Needed: the tread for the drive wheels of an indoor robot that steers by turning on the spot.

1. The rim is cast aluminium, 148 mm across and 45 wide, with a groove 6 wide and 1.5 deep round its middle.
2. Rolling diameter 170 mm; the axle height depends on it.
3. The wheel presses on the floor with 105 N, and up to 136 N over ramps.
4. Motor torque peaks at 15 N m; an emergency brake may lock the wheel at 1 m/s. Grip matters most: aim for a friction of 0.8 on dry hard floors.
5. It must never creep or come off sideways while the wheel scrubs round.
6. The wheel passes through an opening 64 mm wide.
7. 2,000 a year.

Grip on dry hard floors comes first, so the tread is natural rubber. It is moulded and vulcanised straight onto the rim. At peak torque the bond carries 15 / 0.074 = 203 N over some 20,000 mm², which is next to nothing. Rubber also fills the rim's groove, a positive stop against sliding off sideways.

The tread is crowned to a 30 mm radius across its width: 11 mm of rubber in the middle and under 1 mm at the edges. The wheel then stands on a narrow patch near its centre line, which scrubs less when the robot turns on the spot than a flat 45 mm face would.

Short slanting sipes, 6.5 x 1.2 mm and 0.5 mm deep, make a herringbone in three rows on each shoulder. The middle stays plain, because the mould parts there and sipes across the parting would lock in it. They are shallow enough for the rubber to strip off the mould.

The model, in build123d:

```python
"""Tyre."""

import math
from build123d import *

SIDES = (-1, 1)
WHEEL_D = 170
TYRE_W = 45
RIM_D = 148
TREAD_CROWN_R, SIPES, SIPE = 30, 50, (6.5, 1.2, 0.5)
SIPE_ROWS, SIPE_SLANT = (19, 30, 41), 45  # degrees round the crown; none on its middle, where they would lock in the mould
RIM_GROOVE = (6, 1.5)  # the tyre is vulcanised onto the rim and into this groove
FACE = TYRE_W / 2


def tube(outside, inside, length):
    with BuildPart() as sleeve:
        with BuildSketch():
            Circle(outside / 2)
            Circle(inside / 2, mode=Mode.SUBTRACT)
        extrude(amount=length)
    return sleeve.part


def rim_groove():
    width, depth = RIM_GROOVE
    return Pos(0, 0, -width / 2) * tube(RIM_D, RIM_D - 2 * depth, width)


crown, rim = WHEEL_D / 2 - TREAD_CROWN_R, RIM_D / 2
shoulder = crown + math.sqrt(TREAD_CROWN_R**2 - FACE**2)
with BuildPart() as tyre:
    with BuildSketch(Plane.XZ):
        with BuildLine():
            Polyline((shoulder, -FACE), (rim, -FACE), (rim, FACE), (shoulder, FACE))
            ThreePointArc((shoulder, FACE), (WHEEL_D / 2, 0), (shoulder, -FACE))
        make_face()
    revolve(axis=Axis.Z)
    add(rim_groove())
    # Herringbone sipes
    rows = [Rot(0, 0, k * 180 / SIPES) * Pos(crown, 0, 0) * Rot(0, 90 - s * tilt, 0) * Pos(0, 0, TREAD_CROWN_R) * Rot(0, 0, s * SIPE_SLANT * (-1) ** k) for s in SIDES for k, tilt in enumerate(SIPE_ROWS)]
    with Locations([Rot(0, 0, k * 360 / SIPES) * row for k in range(SIPES) for row in rows]):
        Box(SIPE[0], SIPE[1], 2 * SIPE[2], mode=Mode.SUBTRACT)

result = tyre.part
```
